- Cylinder of a foot pump, screwed into a valve block. 1,500 a year.
- Datum: the block's face; "out" is away from the block.
- Port: M24 x 1.5, threaded 15.5 deep, with a 1 mm deep spot face for a bonded seal 24.7 x 32 x 2.
- The inlet valve's spring, 5.5 mm inside, rests on the barrel's end 17 mm inside the face. Oil passes through its middle.
- Plunger: 14.95 mm diameter. Its tip travels from 17.5 out to 5.1 inside the face.
- Seal 15 x 21 x 4 and wiper 15 x 21 x 3 at the outer end.
- A cap on the plunger ends the stroke against the barrel's mouth, 102.9 out.
- Return spring: 29 mm inside, 37 outside, round the barrel; its fixed end sits 11 out.
- Hydraulic oil at up to 32 MPa. Little dead room, so that the pump primes itself.

One turned piece can guide the plunger, hold its seals, seat the return spring and screw into the block. I turn it from 36 mm hexagon bar in C45 and blacken it.

- **Hexagon:** 10 mm is left at full size. It takes the spanner, presses on the bonded seal and seats the spring.
- **Body:** 27 mm, to pass inside the 29 mm spring.
- **Bore:** reamed to 15 mm, 108 deep, exactly as far as the plunger's tip reaches. Only the drill point and a 4 mm port remain as dead room in the barrel.
- **Glands:** both are 21 mm in diameter. The wall is thinnest at the seal's groove, 3 mm, where 32 MPa gives 32 x (27² + 21²) / (27² - 21²) = 130 MPa.
- **Nose:** a plain 22 mm end beyond the thread carries the valve spring.

Body, bore and gland are cut in one chucking, so that seal and bore share an axis.

The part in FreeCAD (millimetres):

```python
"""Pump barrel. z = 0 is its mouth, 102.9 mm out from the block's face; z runs towards the block."""

from math import cos, radians, sin, sqrt, tan

import FreeCAD as App
import Part
from FreeCAD import Vector


def polar(r, angle):
    return r * cos(radians(angle)), r * sin(radians(angle))


BLOCK_S = 202
PUMP_Z = -31
CRANK = 33
CRANK_REST = -130
PEDAL_SWING = 42
LINK_L = 70


def plunger_s(pedal):
    s, z = polar(CRANK, CRANK_REST + pedal)
    return s + sqrt(LINK_L**2 - (PUMP_Z - z) ** 2)


PLUNGER_S, PUMP_STROKE = plunger_s(0), plunger_s(PEDAL_SWING) - plunger_s(0)
PLUNGER_D = 15
PLUNGER_NECK = 20
CAP_L = 8
BARREL_D, BARREL_THREAD, BARREL_SPIGOT, BARREL_NOSE, BARREL_AF, BARREL_HEX = 27, 24, 14, 4, 36, 10
BARREL_DEPTH, BARREL_POINT = 108, 113  # reamed, and drilled
GLAND_D, GLAND_MOUTH, GLAND_Z, GLAND_W = 21, 5.5, 8.5, 4.5  # in the barrel: wiper 15 x 21 x 3 and seal 15 x 21 x 4
BARREL_RING = 2
SPOT = 1
BARREL_S = PLUNGER_S + PLUNGER_NECK + CAP_L + PUMP_STROKE  # the cap meets its mouth
BARREL_SEAT = BLOCK_S + SPOT - BARREL_RING - BARREL_S
PORT_D = 4
POINT = tan(radians(31))  # slope of a drill's point


def turned(*outline):
    """Revolved about z from (diameter, z) corners."""
    points = [Vector(d / 2, 0, z) for d, z in outline]
    face = Part.Face(Part.makePolygon(points + points[:1]))
    return face.revolve(Vector(0, 0, 0), Vector(0, 0, 1), 360)


def drilled(d, depth):
    """The room that a drill leaves above z = 0, to its point."""
    return turned((0, 0), (d, 0), (d, depth - d / 2 * POINT), (0, depth))


nose, root = BARREL_SEAT + BARREL_SPIGOT, BARREL_THREAD - 2.4
corners = [Vector(*polar(BARREL_AF / 2 / cos(radians(30)), 60 * i), BARREL_SEAT) for i in range(6)]
hexagon = Part.Face(Part.makePolygon(corners + corners[:1])).extrude(Vector(0, 0, -BARREL_HEX))

barrel = turned(
    (0, 0), (BARREL_D - 1, 0), (BARREL_D, 0.5), (BARREL_D, BARREL_SEAT), (root, BARREL_SEAT), (root, BARREL_SEAT + 4), (BARREL_THREAD, BARREL_SEAT + 4),
    (BARREL_THREAD, nose - 1), (BARREL_THREAD - 2, nose), (BARREL_THREAD - 2, nose + BARREL_NOSE), (0, nose + BARREL_NOSE),
)
barrel = barrel.fuse(hexagon)
barrel = barrel.cut(Part.makeCylinder(PORT_D / 2, nose + BARREL_NOSE))
barrel = barrel.cut(drilled(PLUNGER_D - 0.5, BARREL_POINT))
barrel = barrel.cut(Part.makeCylinder(PLUNGER_D / 2, BARREL_DEPTH))
barrel = barrel.cut(Part.makeCylinder(GLAND_D / 2, GLAND_MOUTH))
barrel = barrel.cut(Part.makeCylinder(GLAND_D / 2, GLAND_W, Vector(0, 0, GLAND_Z)))

result = barrel.removeSplitter()
Part.show(result)
```
